A 4.2 t rail cart is lifted empty by slings at four points along its sides, and each lifting point also braces the side skirt. Measured out from the girder's web and down from the deck: the skirt's inner face is 120 out and its lower edge 138 down; the girder's bottom flange lies 473 down and reaches 43 out. The sling leaves under the skirt's edge, over a guard, and its shackle pin is up to 35 thick. Two points may have to carry the whole cart, about 21 kN each. Yearly need: 240.

The plate has to reach both the skirt and the bottom flange, so it tapers: 120 wide at the skirt and 30 at the foot. The foot stops 13 inside the flange's edge, which leaves a land for the weld.

A 40 hole takes the 35 pin with room to tilt. It lies 54 out from the web and 233 down, so the shackle hangs in the open, 95 below the skirt's edge.

The narrowest metal beside the hole is 19 wide. With 15 plate, half of 21 kN on 19 × 15 gives about 37 MPa, low for S235.

The two top corners are cut off by 15 to clear the fillets under the deck. The foot's inner corner is cut off by 15 too, as a square one would sit on the fillet between web and bottom flange and hold the plate off both. The plate keeps 15 of its foot to weld. It is laser-cut, hole included, and welded to web, flange and skirt.

CAD program (CadQuery, mm):

```python
"""Lifting gusset. x runs out from the middle of the cart and y up from the tips of the wheel flanges: the web's outer face lies at x = 862, the deck's underside at y = 558."""

import cadquery as cq

TRACK = 20  # height of the rail heads
DECK_W = 2000
DECK_T = 12
DECK_Z = TRACK + 550
OVERHANG = 8
UNDER_DECK = DECK_Z - DECK_T
SKIN_T = 10
SKIRT_X, SKIRT_Z = DECK_W / 2 - OVERHANG, TRACK + 400
INSIDE_X = SKIRT_X - SKIN_T
CLEARANCE = TRACK + 50
OUTER_WEB_X = 862
SNIPE = 15  # corner cut off a plate where it crosses a fillet
BOTTOM_FLANGE_T = 15
WEB_FOOT = CLEARANCE + BOTTOM_FLANGE_T
LIFT_GUSSET_T = 15
LIFT_GUSSET_TOE = 892
LIFT_HOLE, LIFT_HOLE_AT = 40, (916, TRACK + 305)


gusset = (
    cq.Workplane("XY")
    .polyline([
        (OUTER_WEB_X, WEB_FOOT),
        (LIFT_GUSSET_TOE, WEB_FOOT),
        (INSIDE_X, SKIRT_Z),
        (INSIDE_X, UNDER_DECK),
        (OUTER_WEB_X, UNDER_DECK),
    ])
    .close()
    .extrude(LIFT_GUSSET_T / 2, both=True)
    .edges("|Z and (<X or >Y)")
    .chamfer(SNIPE)  # the one at the foot clears the fillet between web and bottom flange
    .faces(">Z")
    .workplane(origin=(0, 0, 0))
    .pushPoints([LIFT_HOLE_AT])
    .hole(LIFT_HOLE)
)

result = gusset
```
